A contactor keeps itself closed through a small switch on its coil circuit, and this is the fixed side of that switch, one at each end of a moving bridge. Measured outward from the bridge's centre, a silver-alloy disc 4 mm across is brazed on top at 11 mm, a 2.9 mm screw into the plastic body holds the part at 23 mm, and an M4 wire screw, tightened to 1.2 N·m, goes in at 31.5 mm. The groove for it in the body is 8.4 mm wide and 1.2 mm deep, between the bridge's post opening at 4.5 mm and the body's edge at 38.7 mm; from 27.2 mm outward it widens to 11.8 mm, for the clamp that the wire screw presses on the wire. Under the wire screw there is a free hole 5.4 mm across and 1.5 mm deep, and a narrower one for its tip. The current is 0.12 A at 220 V, with 0.9 A as the coil closes. 40,000 a year.

The current is trivial; the wire screw's thread decides the part. Brass is stiff enough to hold a thread and conducts well, and a strip 8 mm wide and 1.2 mm thick fills the groove flush, so the groove's sides take the screw's torque.

At 1.2 N·m the M4 screw pulls about 1.2 / (0.2 × 0.004) = 1,500 N. The sheet alone would hold under two turns. A collar drawn 1.3 mm down into the free hole gives 2.5 mm of thread, and the shear stress is about 1,500 / (π × 4 × 2.5 × 0.75) = 64 MPa.

The strip runs from 7 to 37 mm, clear of the post at one end and inside the body's edge at the other. A 3.4 mm hole takes the fixing screw, between disc and terminal, so that pulling on the wire does not shift the disc. Silver plating survives the brazing and keeps the wire's joint clean.

The model, in CadQuery:

```python
"""Auxiliary contact."""

import cadquery as cq

CLEAR = {3: 3.4, 3.5: 3.9, 4: 4.5, 5: 5.5, 6: 6.6}  # clearance holes
COLLAR_H = {(3, 1.2): 1.1, (4, 1.2): 1.3, (4, 2): 1.7, (5, 2): 2}  # drawn and tapped collars, by thread and sheet
STRIP_T, STRIP_W = 1.2, 8  # coil, auxiliary and control terminals
CONTACT_T, CONTACT_W, CONTACT_FROM, CONTACT_TO = 2, 12, 7, 37
FIXING_Y = 23
TERMINAL_Y = 31.5
STRIPS = {5: (CONTACT_W, CONTACT_T), 4: (STRIP_W, STRIP_T)}  # width and thickness at M5 and M4 terminals

thread = 4

w, t = STRIPS[thread]

# Thread in a collar drawn down from the sheet
collar = (
    cq.Workplane("XY", origin=(0, TERMINAL_Y, 0))
    .circle((thread + t) / 2)
    .extrude(-COLLAR_H[thread, t])
)

contact = (
    cq.Workplane("XY", origin=(0, CONTACT_FROM, 0))
    .box(w, CONTACT_TO - CONTACT_FROM, t, centered=(True, False, False))
    .edges("|Z")
    .fillet(1.5)
    .union(collar)
    .faces(">Z")
    .workplane(origin=(0, FIXING_Y, 0))
    .hole(CLEAR[3])
    .faces(">Z")
    .workplane(origin=(0, TERMINAL_Y, 0))
    .hole(thread)
)

result = contact
```
